A 67 kg underwater vehicle stands on deck, and lands on the seabed, on a soft foam pod. Two runners protect the foam.

Requirements for one runner, from the middle of the pod's underside:
- The pod is 756 mm long and 58 mm high; its lower end edges have a 30 mm radius.
- M6 inserts in the underside lie on the runner's centre line at -257, 0 and +227 mm.
- One more M6 insert is in each end face, 41 mm up.
- It must slide over edges when dragged either way, with nothing to catch.
- Load: 654 N, half the vehicle at a 2 g landing.
- It should add no weight in water.
- Salt water, sun, grit; replaceable. 40 a year.

Polypropylene is lighter than water, doesn't corrode and slides well, so I cut a strip of it, 30 x 8 mm. It is a black, UV-stabilised grade, since natural polypropylene turns brittle in the sun. Both ends are bent hot over a form to the pod's own 30 mm radius and rise to 54 mm, just under the top of the foam. A dragged vehicle therefore meets an edge with a curve in either direction, and the end screws hold the noses down.

The flat part is 696 mm long. At 654 N it presses on the foam with 654 / (696 x 30) = 0.03 MPa, which is very little.

All five screws are M6 with countersunk heads. At the ends the countersink goes 3.4 mm deep, which leaves 4.6 mm of plastic under the head and nothing proud to catch. Underneath, heads that lie flush would have no allowance for wear: as soon as grit takes anything off the underside, three steel heads would stand proud and catch. Those three countersinks therefore go 2 mm deeper, 5.4 mm in all, and are 17.4 mm wide at the face. That leaves 2.6 mm of plastic under the heads, and the runner is changed before 2 mm are worn off. Heat bending needs only a simple form, and a worn runner comes off with five screws.

CAD program (build123d, mm):

```python
"""Skid, of black, UV-stabilised polypropylene."""

import math
from collections import namedtuple
from build123d import *

Y = Vector(0, 1, 0)
Z = Vector(0, 0, 1)
SIDES = (1, -1)
CLEARANCE = {3: 3.4, 4: 4.5, 5: 5.5, 6: 6.6, 8: 9}
BOW_BEAM_Y = -257
STERN_BEAM_Y = 227
POD_L = 756
POD_EDGE = 30
SKID_W = 30
SKID_T = 8
SKID_RISE = 54
SKID_SCREW_Z = 41
SKID_WEAR = 2  # the heads underneath lie this deep; the skid is changed before it is worn off
Bore = namedtuple("Bore", "at along d depth pitch through sink kind", defaults=(0, False, 0, "drill"))  # kind: drill, flat, ream or bore


def clear(at, along, d, depth, sunk=False):
    """A clearance hole for an M d screw, countersunk for ISO 10642 if sunk."""
    return Bore(at, along, CLEARANCE[d], depth, through=True, sink=2.24 * d * sunk)


def core(hole):
    """The drill under a tap: diameter and depth."""
    return round((hole.d - hole.pitch) * 20) / 20, hole.depth + (0 if hole.through else 2 * hole.pitch)


def drill(holes):
    for hole in holes:
        plane = Plane(hole.at, z_dir=hole.along)
        d, depth = hole.d if hole.pitch or hole.kind in ("ream", "bore") else round(hole.d * 20) / 20, hole.depth
        add(Solid.make_cylinder(d / 2, depth + 1, plane.offset(-1)), mode=Mode.SUBTRACT)
        if hole.pitch and not hole.through:
            add(Solid.make_cylinder(core(hole)[0] / 2, core(hole)[1], plane), mode=Mode.SUBTRACT)
        if hole.sink:
            add(Solid.make_cone(hole.sink / 2 + 0.5, 0, hole.sink / 2 + 0.5, plane.offset(-0.5)), mode=Mode.SUBTRACT)


def outline(corners, plane=Plane.XZ):
    """A face through corners (u, v); a third number rounds the corner, or chamfers it if negative."""
    marks = []
    for before, corner, after in zip(corners[-1:] + corners[:-1], corners, corners[1:] + corners[:1]):
        here, size = Vector(*corner[:2]), corner[2] if len(corner) > 2 else 0
        a, b = ((Vector(*p[:2]) - here).normalized() for p in (before, after))
        half = math.radians(a.get_angle(b)) / 2
        leg = size / math.tan(half) if size > 0 else -size
        middle = here + (a + b).normalized() * (size / math.sin(half) - size) if size > 0 else None
        marks.append((here + a * leg, middle, here + b * leg))
    edges = []
    for (start, middle, end), following in zip(marks, marks[1:] + marks[:1]):
        if middle is not None:
            edges.append(Edge.make_three_point_arc(start, middle, end))
        edges += [Edge.make_line(p, q) for p, q in ((start, end), (end, following[0]))[middle is not None:] if (p - q).length > 1e-6]
    face = Face(Wire(edges))
    return plane * (face if face.normal_at().Z > 0 else -face)


SKID_FIXINGS = [(Vector(0, y, 0), Z) for y in (BOW_BEAM_Y, 0, STERN_BEAM_Y)] + [(Vector(0, s * POD_L / 2, SKID_SCREW_Z), -Y * s) for s in SIDES]
SKID_HOLES = [clear(at - along * SKID_T, along, 6, SKID_T, sunk=True) for at, along in SKID_FIXINGS]
SKID_HOLES[:3] = [hole._replace(sink=hole.sink + 2 * SKID_WEAR) for hole in SKID_HOLES[:3]]  # the three underneath; at 90 degrees, twice as much wider as deeper

half = [(POD_L / 2, 0, POD_EDGE), (POD_L / 2, SKID_RISE), (POD_L / 2 + SKID_T, SKID_RISE), (POD_L / 2 + SKID_T, -SKID_T, POD_EDGE + SKID_T)]
with BuildPart() as part:
    extrude(outline(half + [(-u, *rest) for u, *rest in half[::-1]], Plane.YZ), SKID_W / 2, both=True)
    drill(SKID_HOLES)

result = part.part
```
